- Sliding catch that holds a three-pole breaker on a 35 mm rail; two share the work.
- Datum: rail's centre line and top face; x toward the clip's end, z up.
- Rail lip: edge at x = 17.5, 1 mm thick, give or take a little. The breaker's foot rests on top.
- Slideway in the housing: 15 mm wide, floor at z = −4.4, roof at z = 0.2 (−0.5 up to x = 19.4, −1.1 from x = 37), open toward the rail and at the housing's end, x = 40. A rib hangs into it from x = 31 to 32.5, down to z = −2.7.
- Spring: 3 mm outside, axis at z = −1.5, from the rib to x = 22, pushing the clip toward the rail with 6.5 N.
- The breaker must snap on by hand, not creep along the rail, and come off with a screwdriver. A supply lead leaves above the clip.
- Worst load: handle force of 25 N, 72 mm up, lifts each clip's side with 25 × 72 / 35 / 2 = 26 N.
- 40,000 a year.

A plain hook under the lip would need clearance, and the breaker could creep. This nose has a wedge instead, rising 0.5 mm over 1.17 mm. The lip presses the clip 0.2 mm down from where it is drawn, onto the slideway's floor, so the wedge and the flat at its foot are drawn 0.2 mm higher to make up for it. Without that, the wedge would have to go 0.2 / 0.43 = 0.47 mm further in to touch, and the rib stops it at 0.5 mm: it would take up hardly any of a thinner lip, and the breaker could still creep. The wedge's top ends at z = −0.6 to clear the roof. The tip's upper edge has a 0.5 mm chamfer: snapping on pushes the clip up by 0.3 mm, to the roof, where a square tip would stand 0.2 mm above the lip's underside and catch on its edge. The wedge takes up 0.2 mm of a thinner lip and 0.3 mm of a thicker one. Friction apart, 6.5 N of spring presses the lip with 15 N.

A 26 N lift could push the wedge back: 26 × 0.43 = 11 N. After 0.7 mm the lip then lands on a flat, 0.8 mm long, which no lift can push out.

The nose reaches 2 mm under the lip and can draw back far enough to clear it. Its sloping underside lets the breaker snap on.

A gap across the top, 4.7 mm long, straddles the housing's rib, which keeps the clip in. Outside, an 11 × 1.5 mm eye takes a screwdriver beside the lead.

Unfilled PA6 is tough and slides well. Moulding also forms the spring's pocket and two hollows that keep the walls near 1.3 mm.

The part in OpenSCAD (millimetres):

```openscad
// Rail clip. The module keeps the brief's datum, with y from the clip's middle;
// the last lines move it to its place in the whole product.

$fn = 96;

RAIL_Z = 71.5;
BREAKER_X = 52.5;
RAIL_HALF = 17.5;
RAIL_LIP = 1;
CATCH_X = 15.5;
CLIP_SEATS = [22, 31];
POLE = 18;
BREAKER_HALF = 40;
eps = 0.01;

// A box between two corners.
module box(x0, x1, y0, y1, z0, z1) {
    translate([x0, y0, z0])
        cube([x1 - x0, y1 - y0, z1 - z0]);
}

// The wedge behind its nose clamps the rail's lip, so that the device stays where it is put.
module rail_clip(end = BREAKER_HALF + 4, half = 7.2, eye = [-5.5, 5.5]) {
    // wedge and flat stand 0.2 high, as the lip presses the clip that far down;
    // the tip's chamfer leads it under the lip
    nose = [
        [RAIL_HALF + 0.47, 0.4 - RAIL_LIP], [RAIL_HALF - 0.7, -0.1 - RAIL_LIP],
        [CATCH_X + 0.5, -1.1], [CATCH_X, -1.6], [CATCH_X, -1.7], [18.2, -4.2]
    ];
    difference() {
        rotate([90, 0, 0])
            linear_extrude(height = 2 * half, center = true)
                polygon(concat(nose, [
                    [end, -4.2], [end, -1.3], [34.5, -1.3], [34.5, -0.1], [33, -0.1],
                    [33, -3.05], [28.3, -3.05], [28.3, -0.1], [20, -0.1], [20, -0.6]
                ]));

        // spring pocket
        box(CLIP_SEATS[0], 29, -1.7, 1.7, -3.05, -0.1 + eps);

        for (side = [0, 1])
            mirror([0, side, 0])
                box(21.3, 27, 3, half - 1.3, -3.05, -0.1 + eps);

        // for a screwdriver, which passes beside the lead
        box(end - 3.2, end - 1.7, eye[0], eye[1], -4.2 - eps, -1.3 + eps);
    }
}

translate([BREAKER_X, -POLE, RAIL_Z])
    rail_clip();
```
